One pinion is to serve two places in a toy's clockwork train, so we need 100,000 a year. Both times it has ten teeth, module 0.4, 20 degree pressure angle.

It is driven in one place by a 48-tooth wheel at 11.6 mm centres, in the other by a 30-tooth wheel at 8.05 mm. Both steel wheels are cut with a profile shift of -0.35. It also carries a steel wheel 0.5 mm thick with a 2.92 mm bore, which must turn with it. Measured up from that wheel's upper face, the driving wheels run between 2.5 and 3.2 mm, and in one place a frame plate stands at 4.7 mm. Below the carried wheel there is 0.5 mm of room.

The shaft has a knurl of 1.6 mm over a 1.5 mm body; in the second place the pinion has to turn it too, with up to 4.2 N mm. The worst tooth force is 6.7 N. Oiled, up to 180 rpm.

Ten teeth at 20 degrees would be badly undercut at standard depth. The wheels' shift of -0.35 asks for +0.35 here, which removes most of the undercut, thickens the roots and keeps the centres practically standard. The tips come to 5.1 mm and the roots to 3.3 mm, which leaves 0.9 mm of metal over the bore.

It is turned and drilled from brass bar, then hobbed. Brass runs well on steel wheels, gives way to the shaft's knurl in the 1.5 mm bore, and can be riveted.

For that, a 3 mm spigot stands below the teeth, smaller than their roots so that the hob leaves it alone. It is pressed into the 2.92 mm bore of the wheel, and its end is spread to a head of 3.6 mm, 0.3 mm high. The pinion therefore drives its wheel directly, and the knurl carries only the 4.2 N mm that turns the shaft in the second place.

The toothed length of 4.5 mm covers both driving wheels and stops 0.2 mm from the plate.

The part in FreeCAD (millimetres):

```python
"""Pinion. Its spigot is riveted over the wheel that it carries."""

import FreeCAD as App
import Part
from FreeCAD import Vector
from math import acos, cos, degrees, pi, radians, sin, tan

PIVOT_D = 1.5
MODULE, PRESSURE, SHIFT, BACKLASH = 0.4, 20, 0.35, 0.06
PINION_TEETH = 10
WHEEL_T = 0.5
PINION_L = 4.5
SPIGOT_D = 3
RIVET_D = 3.6
RIVET_H = 0.3


def polar(radius, angle):
    return Vector(radius * cos(radians(angle)), radius * sin(radians(angle)), 0)


SIDES = (1, -1)


def toothed(teeth, shift):
    """An involute wheel with a tooth on +x."""
    pitch, alpha = MODULE * teeth / 2, radians(PRESSURE)
    base, tip, root = pitch * cos(alpha), pitch + MODULE * (1 + shift), pitch - MODULE * (1.25 - shift)

    def flank(r):
        roll = acos(min(base / r, 1))
        return degrees((MODULE * (pi / 2 + 2 * shift * tan(alpha)) - BACKLASH) / (2 * pitch) + tan(alpha) - alpha - tan(roll) + roll)

    low = max(base, root)
    radii = [low, low + 0.2 * (tip - low), low + 0.45 * (tip - low), low + 0.75 * (tip - low), tip]
    edges = []
    for k in range(teeth):
        at = 360 * k / teeth
        left, right = [[polar(r, at + s * flank(r)) for r in radii] for s in SIDES]
        if base > root:
            edges.append(Part.makeLine(polar(root, at - flank(root)), right[0]))
        edges.append(Part.Arc(*right[:3]).toShape())
        edges.append(Part.Arc(*right[2:]).toShape())
        edges.append(Part.makeLine(right[4], left[4]))
        edges.append(Part.Arc(left[4], left[3], left[2]).toShape())
        edges.append(Part.Arc(left[2], left[1], left[0]).toShape())
        if base > root:
            edges.append(Part.makeLine(left[0], polar(root, at + flank(root))))
        edges.append(Part.makeLine(polar(root, at + flank(root)), polar(root, at + 360 / teeth - flank(root))))
    return Part.Face(Part.Wire(edges))


SPIGOT_L = WHEEL_T + RIVET_H * (RIVET_D**2 - PIVOT_D**2) / (SPIGOT_D**2 - PIVOT_D**2)
riveted = True
down = Vector(0, 0, -1)

pinion = toothed(PINION_TEETH, SHIFT).extrude(Vector(0, 0, PINION_L))
pinion = pinion.fuse(Part.makeCylinder(SPIGOT_D / 2, WHEEL_T if riveted else SPIGOT_L, Vector(0, 0, 0), down))
if riveted:
    pinion = pinion.fuse(Part.makeCylinder(RIVET_D / 2, RIVET_H, Vector(0, 0, -WHEEL_T), down))
pinion = pinion.cut(Part.makeCylinder(PIVOT_D / 2, 3 * PINION_L, Vector(0, 0, -1.5 * PINION_L)))

result = pinion.removeSplitter()
Part.show(result)
```
